In a robot arm driven through a parallel link, the crank and the lower arm turn on the same axis, and this part carries the link's force from one to the other: up to 160 kN across the axis, while the two rock through 110°. Measured from the end face of the crank's hub, the crank offers a bore of 80 mm H7, 80 mm long and open at its far end; on the other side the arm's face stands 12 mm away, and a sealed spherical roller bearing of 80 × 140 × 40 mm sits in the arm, flush with that face. The joint is pressed together once and never adjusted, and 300 are needed a year.

The force acts at the middle of the bearing, 32 mm from the crank's face, so this is a short, thick cantilever. I turn it from 42CrMo4 and grind both fits.

One end is 80.06 mm across and fills the crank's bore for 77.5 of its 80 mm. The other is 40 mm long, and 80.04 mm across for 37.5 of them, so that the bearing's inner ring can't creep under the load. Between them an 88 mm collar, 12 mm thick, stops against the crank and gives the inner ring its shoulder. It also sets the gap between crank and arm, with no spacer to lose.

A 40 mm bore runs right through. If the fits ran straight up to the collar, the bending stress at the crank's face would be 160 kN × 32 mm / 47,100 mm³ = 109 MPa, before any notch is counted.

But both roots of the collar would then be sharp corners: the wheel can't grind into them, and the one at the crank is where a crack would start. So each fit ends in a groove beside the collar, 2.5 mm wide and 0.5 mm deep, with a 1 mm radius at its root; the 0.5 mm chamfer at the mouth of the crank's bore clears that radius. The groove leaves 45,300 mm³, and since the crank's bore doesn't touch the journal there, the lever grows by the groove's width: 160 kN × 34.5 mm / 45,300 mm³ = 122 MPa, which notch and press fit raise about 2.5 times, to 305 MPa. A wider groove would cost more. Quenched and tempered to 900 MPa, this steel bears about 340 MPa at this size when the load reverses, so the journal holds with a tenth to spare.

The part in FreeCAD (millimetres):

```python
"""Crank journal, along Z. The crank's face is at z = -52, with its bore below; the bearing sits from z = -40 to 0."""

import FreeCAD as App
import Part
from FreeCAD import Vector

LEAD = 0.5  # lead-in chamfer
GRIP = 0.04  # what the bearing's seat stands over 80
PRESS = 0.06

HUB_END, CRANK_END = -40, -52
HUB_BEARING, JOURNAL_SOCKET = 40, 80  # the link's force passes from crank to lower arm through a spherical roller bearing and its journal
JOURNAL_ENDS = (CRANK_END - JOURNAL_SOCKET, HUB_END + HUB_BEARING)
GROOVE, GROOVE_FLAT, GROOVE_DEEP, GROOVE_ROOT = 2.5, 1.5, 0.5, 1  # beside the collar, where the wheel runs out: width, flat floor, depth, radius at the root
CRANK_FIT, BEARING_FIT = 80 + PRESS, 80 + GRIP  # n6 under its bearing
CRANK_FLOOR, BEARING_FLOOR = CRANK_FIT - 2 * GROOVE_DEEP, BEARING_FIT - 2 * GROOVE_DEEP
COLLAR, BORE = 88, 40

bottom, top = JOURNAL_ENDS

# half section (radius, height): up the outside, then down the bore
points = [
    (CRANK_FIT / 2 - LEAD, bottom),
    (CRANK_FIT / 2, bottom + LEAD),
    (CRANK_FIT / 2, CRANK_END - GROOVE),
    (CRANK_FLOOR / 2, CRANK_END - GROOVE_FLAT),
    (CRANK_FLOOR / 2, CRANK_END),
    (COLLAR / 2 - LEAD, CRANK_END),
    (COLLAR / 2, CRANK_END + LEAD),
    (COLLAR / 2, HUB_END - LEAD),
    (COLLAR / 2 - LEAD, HUB_END),
    (BEARING_FLOOR / 2, HUB_END),
    (BEARING_FLOOR / 2, HUB_END + GROOVE_FLAT),
    (BEARING_FIT / 2, HUB_END + GROOVE),
    (BEARING_FIT / 2, top - LEAD),
    (BEARING_FIT / 2 - LEAD, top),
    (BORE / 2 + LEAD, top),
    (BORE / 2, top - LEAD),
    (BORE / 2, bottom + LEAD),
    (BORE / 2 + LEAD, bottom),
]
outline = Part.makePolygon([Vector(r, 0, z) for r, z in points + points[:1]])
part = Part.Face(outline).revolve(Vector(0, 0, 0), Vector(0, 0, 1), 360)

# both corners of each groove's floor
corners = [
    e for e in part.Edges
    if isinstance(e.Curve, Part.Circle)
    and e.Curve.Radius < 40
    and CRANK_END - GROOVE + 0.01 < e.Curve.Center.z < HUB_END + GROOVE - 0.01
]
result = part.makeFillet(GROOVE_ROOT, corners)
Part.show(result)
```
